A rotary switch has to follow a breaker's main shaft, so that its contacts always show whether the breaker is open or closed. An arm on that shaft carries a pin which moves 45 mm up and down; the switch's crank has a like pin, 100 mm away, and must turn a full 90°. Design the piece that joins the two pins.

Both pins are Ø9.94. The faces of arm and crank leave 12 mm between them, and washers 2 mm thick may be used. The load is only the switch's friction and the jerk of each operation, but lost motion would shift the moment at which the contacts change. It runs in a dry cabinet; 300 a year.

A flat bar with two eyes is all this needs. With little load, the fit of the holes matters more than strength: they are reamed to 10 mm in a jig, 100 mm apart, which leaves 0.06 mm on each pin.

The link is 4 mm thick. In the 12 mm lane that leaves exactly two 2 mm washers on each side, so it runs in the middle and touches neither arm nor crank. The width is 20 mm, with round ends, which leaves 5 mm of metal round each hole.

Mild steel S235 is enough. The outline is laser-cut, deburred and zinc plated, with no bends, and the piece is the same from both sides, so it can't be fitted the wrong way round.

The model, in build123d:

```python
"""Auxiliary link."""

from build123d import *

X, Y, Z = Vector(1, 0, 0), Vector(0, 1, 0), Vector(0, 0, 1)
BLOCK_T = 4
BLOCK_PIN = 10
AUX_LINK = 100


def at(point, z_dir=Z, x_dir=None):
    return Plane(point, x_dir or (Y if abs(z_dir.X) > 0.9 else X), z_dir).location


def drill(d, points, along=Z, depth=None):
    """Holes through all, or to a depth from the points."""
    with Locations(*[at(point, along) for point in points]):
        Hole(d / 2, depth)


length = AUX_LINK
width = 20
t = BLOCK_T
pin = BLOCK_PIN

with BuildPart() as piece:
    with BuildSketch(), Locations((length / 2, 0)):
        SlotCenterToCenter(length, width)
    extrude(amount=t)
    drill(pin, [(0, 0), (length, 0)])

result = piece.part
```
